A household fan needs 300,000 of these a year, three per fan, to pass a finger's push through its domed panel to a 2.5 N switch with 0.25 mm of travel. Taking the top of the switch's 3.5 mm plunger as zero, the button works in an upright oblong opening of 20.6 x 9.6 mm with round ends, whose flat lower rim is 4.5 mm up and whose outer surface is 11.5 mm up at the centre, sloping 14° across the short side. It must not fall out or rattle far, and a lamp leaves only 7 mm from the opening's centre on the uphill side.

The button has to be felt above the panel, stay captive and press the plunger on its centre. It is moulded in ABS, parted under the flange.

The body is 20 x 9 mm at its base and tapers by 1°, which leaves at least 0.3 mm all round in the opening. Its top follows the 14° slope and stands about 1.3 mm proud, with a 0.8 mm rounded edge. A flange of 23 x 12 mm overlaps the opening's rim by 1.2 mm, so the button cannot come out. The flange's top is 4 mm above the plunger, leaving 0.5 mm of free play. It reaches 6 mm uphill, 1 mm short of the lamp.

The inside is hollowed to a wall of about 1.5 mm to keep sink marks out of the top. A 2.5 mm stem runs down the middle to the plunger. It is 2.7 mm thick where it meets that wall, so a faint mark is still likely above it; a cross of 0.9 mm webs, 2.5 mm across, in its place would avoid this.

The part in FreeCAD (millimetres):

```python
"""Button. Heights count from the floor; the top of the switch's plunger is at Z = 41, and uphill is +Y."""

import FreeCAD as App
import Part
from FreeCAD import Vector
from math import radians, sqrt, tan

DRAFT = 0.5
DOME_R = 320
DOME_TOP = 62
BUTTON_R = 78
BUTTON_SIZE = (20, 9)
BUTTON_FLANGE = 45
CONTROL_TOP = 36
SWITCH_H = 5


def boss(d, tip, root, draft=DRAFT):
    """Round boss, d across at the tip and wider by the draft toward the root."""
    wide = d / 2 + (root - tip) * tan(radians(draft))
    return Part.makeCone(d / 2, wide, root - tip, Vector(0, 0, tip))


def dome_z(r, offset=0):
    return DOME_TOP - DOME_R + sqrt((DOME_R + offset) ** 2 - r**2)


def button_body(inset):
    above = Part.makeBox(60, 60, 20, Vector(-30, -30, 0))
    above.Placement = App.Placement(
        Vector(0, 0, dome_z(BUTTON_R, 1.5 - inset)),
        App.Rotation(
            Vector(0, 0, 1),
            Vector(0, -BUTTON_R, sqrt(DOME_R**2 - BUTTON_R**2)),
        ),
    )

    length, width = (size - 2 * inset for size in BUTTON_SIZE)
    height = 14
    z = BUTTON_FLANGE - 1.5
    r = width / 2
    r_top = r - height * tan(radians(1))
    x = length / 2 - r

    section = Part.makePolygon([
        Vector(-x, -r, z),
        Vector(-x, r, z),
        Vector(-x, r_top, z + height),
        Vector(-x, -r_top, z + height),
        Vector(-x, -r, z),
    ])
    middle = Part.Face(section).extrude(Vector(2 * x, 0, 0))
    ends = []
    for side, turn in ((x, -90), (-x, 90)):
        base = Vector(side, 0, z)
        end = Part.makeCone(r, r_top, height, base, Vector(0, 0, 1), 180)
        ends.append(end.rotated(base, Vector(0, 0, 1), turn))
    return middle.multiFuse(ends).removeSplitter().cut(above)


r = (BUTTON_SIZE[1] + 3) / 2
x = (BUTTON_SIZE[0] + 3) / 2 - r
z = BUTTON_FLANGE - 1.5
outline = Part.Wire([
    Part.LineSegment(Vector(-x, -r, z), Vector(x, -r, z)).toShape(),
    Part.Arc(Vector(x, -r, z), Vector(x + r, 0, z), Vector(x, r, z)).toShape(),
    Part.LineSegment(Vector(x, r, z), Vector(-x, r, z)).toShape(),
    Part.Arc(Vector(-x, r, z), Vector(-x - r, 0, z), Vector(-x, -r, z)).toShape(),
])
flange = Part.Face(outline).extrude(Vector(0, 0, 1.5))

button = button_body(0)
top = max(button.Faces, key=lambda face: face.CenterOfMass.z)
button = (
    button.makeFillet(0.8, top.Edges)
    .fuse(flange)
    .cut(button_body(1.5))
    .fuse(boss(2.5, CONTROL_TOP + SWITCH_H, dome_z(BUTTON_R, 0.7)))
    .removeSplitter()
)

result = button
Part.show(result)
```
